To keep a forklift's mast from swaying sideways, the two uprights of its middle stage are joined at four heights, 715 mm apart, by this part; 160 are needed a year. Each end is welded to a flat steel plate 30 mm thick, the plates' inner faces being 756 mm apart, and diagonal braces land on its upper side, its lower side or both. The next stages move past 98 mm apart in front and behind, and when 4.6 t at full height is pushed along the aisle at 1 m/s², the lowest panel carries about 31 kN of sideways shear.

Height resists this bending, while depth is short. A rectangular hollow section standing upright suits both: 160 mm high, 80 mm deep and 4 mm thick, in S355. It leaves 18 mm of the 98 mm to share between the moving stages.

Even without the braces' help, the shear bends the tie's end with 31 × 0.715 / 2 = 11 kN m. The section's modulus is 75 cm³, so the stress is about 148 MPa. A closed section also resists twisting, and its flat top and bottom give the braces a full seat.

The making is one square saw cut at each end, to 756 mm. A 4 mm hole in the middle of one narrow side lets hot air out, since the end plates seal the tube during welding.

CAD program (FreeCAD, mm):

```python
"""Middle tie."""

import FreeCAD as App
import Part
from FreeCAD import Vector

CHANNEL_D = 64
STAGE_STEP = 72
OUTER_Y = 504  # backs of the channels
MIDDLE_Y = OUTER_Y - STAGE_STEP
MIDDLE_TIE = (80, 160, 4)
VENT_D = 4
TIE_Y = MIDDLE_Y - CHANNEL_D + 10


def rounded_bar(width, height, radius, length):
    """A bar with rounded corners along z, about its middle."""
    bar = Part.makeBox(width, height, length, Vector(-width / 2, -height / 2, -length / 2))
    corners = [e for e in bar.Edges if e.BoundBox.ZLength > length / 2]
    return bar.makeFillet(radius, corners)


def hollow_bar(section, length):
    """A rectangular hollow section along z, about its middle."""
    width, height, wall = section
    outside = rounded_bar(width, height, 2 * wall, length)
    inside = rounded_bar(width - 2 * wall, height - 2 * wall, wall, length)
    return outside.cut(inside)


FAR = Vector(0, 1, 0)

tie = hollow_bar(MIDDLE_TIE, 2 * TIE_Y)
vent = Part.makeCylinder(VENT_D / 2, MIDDLE_TIE[2], Vector(0, -MIDDLE_TIE[1] / 2, 0), FAR)
tie = tie.cut(vent)

result = tie
Part.show(result)
```
